A robot's forearm is two plates welded to a cross tube that turns on the elbow pin. The tube's ends stick out far beyond the plates and need a brace on each side.

Heights are from the arm's middle plane, lengths from the elbow axis.

- Tube end: a shoulder at 91, 38 across, with a spigot 30 across that stands 3.7 proud.
- Plate: outer face at 36, with a screw point for M6 at 108 from the axis, in a direction 38° above the forearm's line.
- Once the strap is on, a bush is pressed into the tube end. Its flange, 32 across, lies over the spigot from 94.7 to 97.7, and the pin's fixed boss begins at 98, so keep below 94.7.

When the vehicle slews the arm, allow for 100 N sideways at the claw, 850 out. Over the 175 between the bushes that makes 485 N along the forearm at each tube end. Welding shifts these points slightly. 50 a year, used outdoors.

The two fixings lie 55 mm apart in height, so a flat strip with two bends joins them. I cut it from 3 mm 5052, which fits on the 3.7 mm spigot with 0.7 to spare under the bush's flange and stays clear of the boss.

The strip is 44 wide. A 30.4 mm hole drops over the spigot, and a 7 mm hole takes the M6 screw with room for weld and bend errors.

The bends are the weak place, because the straight line between the fixings passes about 12 mm from the upper one. The strap lies 38° off the forearm, so at most 485 × cos 38° = 382 N falls to it, and the tube takes the rest. The pull along that line is then 429 N and bends it with 5.4 N m. The section modulus is 44 × 3² / 6 = 66 mm³, so it sees about 82 MPa, against a yield near 190.

The ends are rounded, 20 and 8 mm, and the part is left bare.

The model, in FreeCAD:

```python
"""Elbow strap."""

import math

import FreeCAD as App
import Part
from FreeCAD import Vector

WIDE = {4: 5, 6: 7, 8: 10}  # clearance where bends or welds lie between the holes
BEND_R = {2: 2.5, 3: 4, 4: 5}  # inside radius by sheet thickness
PLATE_T = 6
PLATE_X = 30
ELBOW_HUB_X = 91
ELBOW_SPIGOT = 30
STRAP_T = 3
STRAP_BOLT = 108
Z = Vector(0, 0, 1)


def rod(d, x, z0, z1):
    return Part.makeCylinder(d / 2, z1 - z0, Vector(x, 0, z0))


def outline(*corners):
    """A polygon; a third number at a corner is its radius."""
    spots = [Vector(*c[:2]) for c in corners]
    edges, ends = [], []
    for before, p, after, c in zip(spots[-1:] + spots[:-1], spots, spots[1:] + spots[:1], corners):
        if len(c) == 2:
            ends.append((p, p))
            continue
        r = c[2]
        u, v = (before - p).normalize(), (after - p).normalize()
        half = u.getAngle(v) / 2
        a, b = p + u * (r / math.tan(half)), p + v * (r / math.tan(half))
        middle = p + (u + v).normalize() * (r / math.sin(half) - r)
        edges.append(Part.Arc(a, middle, b).toShape())
        ends.append((a, b))
    for (_, a), (b, _) in zip(ends, ends[1:] + ends[:1]):
        edges.append(Part.LineSegment(a, b).toShape())
    return Part.Face(Part.Wire(Part.sortEdges(edges)[0]))


def beside(path, t):
    """The path that runs t to the left of this one."""
    spots = [Vector(*p) for p in path]
    lefts = [Z.cross(b - a).normalize() for a, b in zip(spots, spots[1:])]
    moved = [p + (a + b) * (t / (1 + a.dot(b))) for p, a, b in zip(spots, lefts[:1] + lefts, lefts + lefts[-1:])]
    return [(p.x, p.y) for p in moved]


def folded(path, t):
    """The section of a sheet that lies left of the path, with its bend radii."""
    spots, other, r = [Vector(*p) for p in path], beside(path, t), BEND_R[t]
    lefts = [(b - a).cross(c - b).z > 0 for a, b, c in zip(spots, spots[1:], spots[2:])]
    near = [(*p, r + t * left) for p, left in zip(path[1:], lefts)]
    far = [(*p, r + t * (not left)) for p, left in zip(other[1:], lefts)]
    return outline(path[0], *near, path[-1], other[-1], *far[::-1], other[0])


def round_end(shape, x, radius):
    """Round the two upright corners of the strap's end at x."""
    corners = [
        e for e in shape.Edges
        if abs(e.CenterOfMass.x - x) < 0.01 and abs(abs(e.CenterOfMass.y) - 22) < 0.01
    ]
    return shape.makeFillet(radius, corners)


def make_elbow_strap():
    root = PLATE_X + PLATE_T
    section = folded([(-22, ELBOW_HUB_X), (27, ELBOW_HUB_X), (STRAP_BOLT - 18, root), (STRAP_BOLT + 14, root)], STRAP_T)
    section.rotate(Vector(0, 0, 0), Vector(1, 0, 0), 90)
    section.translate(Vector(0, -22, 0))
    strap = section.extrude(Vector(0, 44, 0))
    strap = round_end(strap, -22, 20)
    strap = round_end(strap, STRAP_BOLT + 14, 8)
    strap = strap.cut(rod(ELBOW_SPIGOT + 0.4, 0, ELBOW_HUB_X - STRAP_T, ELBOW_HUB_X + 2 * STRAP_T))
    return strap.cut(rod(WIDE[6], STRAP_BOLT, root - STRAP_T, root + 2 * STRAP_T))


result = make_elbow_strap()
Part.show(result)
```
